A 17 kg battery, 220 wide with 8 mm corner radii, gets pushed into our robot's tub from behind, often by one person who can't see past it. I need a guide for each side that brings it to the middle within about 1 mm.

Measure from the inner face of the rear wall, the tub's centre line and the top of its floor. The opening in the wall is 248 wide. The battery slides 8 above the floor, and its nose ends 489 in. The floor is 3 mm 5052 aluminium, and every extra hole in it would need a seal. Cable glands beside the battery start 119 from the centre line, at 251 and 371 from the wall. Expect a sideways shove of 100 N by hand. On a 10 degree side slope the battery leans with only 30 N. That makes 200 guides a year.

The guide is a plain strip of 2 mm 5052-H32 on edge, laser cut with one bend. It is the floor's own alloy, so it can be stitch-welded down and neither piece needs a hole.

Over the inner 439 mm it runs straight, with its inside face 111 mm from the centre line. That leaves the battery 1 mm on each side. Its outside face at 113 mm stays 6 mm clear of the glands.

The last 49 mm flare out by about 15° until the inside face reaches 124 mm, the edge of the opening. A battery that enters as much as 14 mm off centre meets a slope and not an end.

The strip is 22 mm high. As the battery rides 8 mm above the floor, 14 mm of its side bears on the guide. The shape is symmetrical in height, so the same piece turned over serves the other side.

The model, in FreeCAD:

```python
"""Battery guide, drawn for the +x side. x = 0 is the tub's centre line; the rear wall's inner face lies at y = 311, and the top of the floor at z = -11."""

import FreeCAD as App
import Part
from FreeCAD import Vector

TUB_Y = (-285, 315)
END_T = (5, 4)
DOOR_OPENING = (248, 137)
BATTERY = (220, 340, 130)
BATTERY_Y = -8
GUIDE_T, GUIDE_H, GUIDE_PLAY, GUIDE_FLARE = 2, 22, 1, 50  # side rails, which flare to the width of the door


def bent(line, t, start, end, radius=None):
    """A strip of sheet along a middle line; the inner radius is one thickness, unless given."""
    radius = radius or t
    line = [Vector(x, y, start) for x, y in line]
    ways = [(b - a).normalize() for a, b in zip(line, line[1:])]
    pairs = list(zip([ways[0], *ways], [*ways, ways[-1]]))
    mitres = [Vector(-(a + b).y, (a + b).x, 0) * (t / 2 / (1 + a.dot(b))) for a, b in pairs]
    points = [p - m for p, m in zip(line, mitres)] + [p + m for p, m in zip(line[::-1], mitres[::-1])]
    section = Part.Face(Part.makePolygon(points + points[:1]))
    strip = section.extrude(Vector(0, 0, end - start))
    middle = Vector(0, 0, (end - start) / 2)
    for p, m, (a, b) in list(zip(line, mitres, pairs))[1:-1]:
        inward = m if a.cross(b).z > 0 else m * -1
        for corner, r in ((p + inward, radius), (p - inward, radius + t)):
            edges = [e for e in strip.Edges if (e.CenterOfMass - corner - middle).Length < 1e-3]
            strip = strip.makeFillet(r, edges)
    return strip


RUNNER_Y = (BATTERY_Y - BATTERY[1] / 2, TUB_Y[1] - END_T[1])


def make_battery_guide():
    (y0, y1), h = RUNNER_Y, GUIDE_T / 2
    x = BATTERY[0] / 2 + GUIDE_PLAY + h
    return bent([(x, y0), (x, y1 - GUIDE_FLARE), (DOOR_OPENING[0] / 2 + h, y1 - 1)], GUIDE_T, -GUIDE_H / 2, GUIDE_H / 2)


result = make_battery_guide()
Part.show(result)
```
